We need the push button of a catch that holds down a drone's lid. The lid drops on from above and must latch by itself; a fingertip then frees it.

Datum: the middle of the lower edge of the lid's opening, z up, y outward from the catch spring's outer face. The opening is 23 wide and 18 high, with corners of 5 mm above and 2.5 mm below. The lid's wall there is 1.6 mm thick with its outside at y = 4, and a 1.5 mm frame runs round the opening's sides and top. As the lid comes down, the inner side of the opening's lower edge passes at y = 2.4. Below the opening the lid's wall flares outward, to a rim 10 mm lower with its inner side at y = 10. The lid is guided only over its last 3 mm, with 0.7 mm of play each way.

The spring is a 0.4 mm steel blade with two upright slots, 2.4 mm wide and 10 mm apart, at z = 9. It bends from its foot, 29 mm below the datum, and yields 6 mm inward at the slots, at about 1 N/mm. Turned upside down, the lid pulls with 2 N on each catch. Sun, dust, gloves; two per aircraft, 200 a year.

The button fills the opening with 0.6 mm of play all round, so it measures 21.8 x 16.8 mm and has room for paint and dust. Its flat underside hooks over the lower edge of the opening and holds the lid.

It is 6 mm thick, which puts its face 0.5 mm proud of the frame, where a glove can find it. To free the lid its hook must go in 3.6 mm. The blade bends from its foot, 38 mm below the screws, and tips the button back, so the hook moves only about 0.7 of what the middle does. The fingertip must therefore press 3.6 / 0.7 = 5.1 mm, which leaves 0.9 mm of the spring's 6 mm. With the lid 0.7 mm off toward the spring it would take 4.3 / 0.7 = 6.1 mm, 0.1 mm more than there is. The 0.8 mm chamfer round the face makes up for that: at 6 mm the hook is 0.7 x 6 = 4.2 mm in, and its flat underside ends at y = 5.2 - 4.2 = 1, clear of the lid's edge at 1.7. Only the chamfer still touches this edge, and slides the lid back by the last 0.1 mm as it is lifted.

For latching, the upper part of the face slopes back by 4 mm over 7 mm of height. The slope starts at y = 2, inside the path of the opening's lower edge at 2.4, so this edge lands on it and pushes the button in. The lid has no guidance yet at that height, 17 mm above its seat, but it need not be well centred. The flaring wall below the edge comes down first, outside the button. If the lid is 0.7 mm off, with the edge at 1.7, this wall meets the outer corner of the button's flat top and pushes it in by 2 - 1.7 = 0.3 mm, and the slope does the rest. Only a lid that is 10 - 2 = 8 mm off would set its rim on the flat top.

Printed ASA suits 200 a year and stands the sun. Printed on its back in 0.1 mm layers, the slope comes out smooth. Two blind 1.8 mm pilots take screws through the spring's slots, which let the height be adjusted.

The part in OpenSCAD (millimetres):

```openscad
// Catch button.

$fn = 96;

TAP_PILOT = 1.8;
LATCH_W = 23;
LATCH_H = 18;
LATCH_R = 5;
SILL_R = 2.5;
LEAF_SCREWS = 10;
BUTTON_T = 6;
BUTTON_PLAY = 0.6;
BUTTON_SLOPE = [4, 7];  // the slope is so deep and so high
BUTTON_CHAMFER = 0.8;
eps = 0.1;

// An opening with round shoulders, standing on Y = 0.
module arch(width, height, radius, sill) {
    hull()
        for (side = [-1, 1]) {
            translate([side * (width / 2 - radius), height - radius]) circle(radius);
            translate([side * (width / 2 - sill), sill]) circle(sill);
        }
}

module button_face() {
    translate([0, BUTTON_PLAY - LATCH_H / 2])
        arch(LATCH_W - 2 * BUTTON_PLAY, LATCH_H - 2 * BUTTON_PLAY, LATCH_R - BUTTON_PLAY, SILL_R);
}

// The origin is the middle of the opening, 9 mm above the brief's datum, on the spring's outer face; Y points up and Z outward.
// The underside hooks over the lower edge of the lid's opening; the sloping top leads that edge past the button.
module button() {
    top = LATCH_H / 2 - BUTTON_PLAY;
    deep = BUTTON_SLOPE[0];
    high = BUTTON_SLOPE[1];

    difference() {
        hull() {
            linear_extrude(BUTTON_T - BUTTON_CHAMFER) button_face();
            linear_extrude(BUTTON_T) offset(delta = -BUTTON_CHAMFER) button_face();
        }

        // sloping top, run on past both ends of the slope
        rotate([90, 0, 90])
            linear_extrude(LATCH_W, center = true)
                polygon([
                    [top + eps * high, BUTTON_T - deep - eps * deep],
                    [top + eps * high, BUTTON_T + eps * deep],
                    [top - high - eps * high, BUTTON_T + eps * deep]
                ]);

        // blind pilot holes for the leaf's screws
        for (side = [-1, 1])
            translate([side * LEAF_SCREWS / 2, 0, -eps])
                cylinder(h = BUTTON_T - 0.7 + eps, d = TAP_PILOT);
    }
}

button();
```
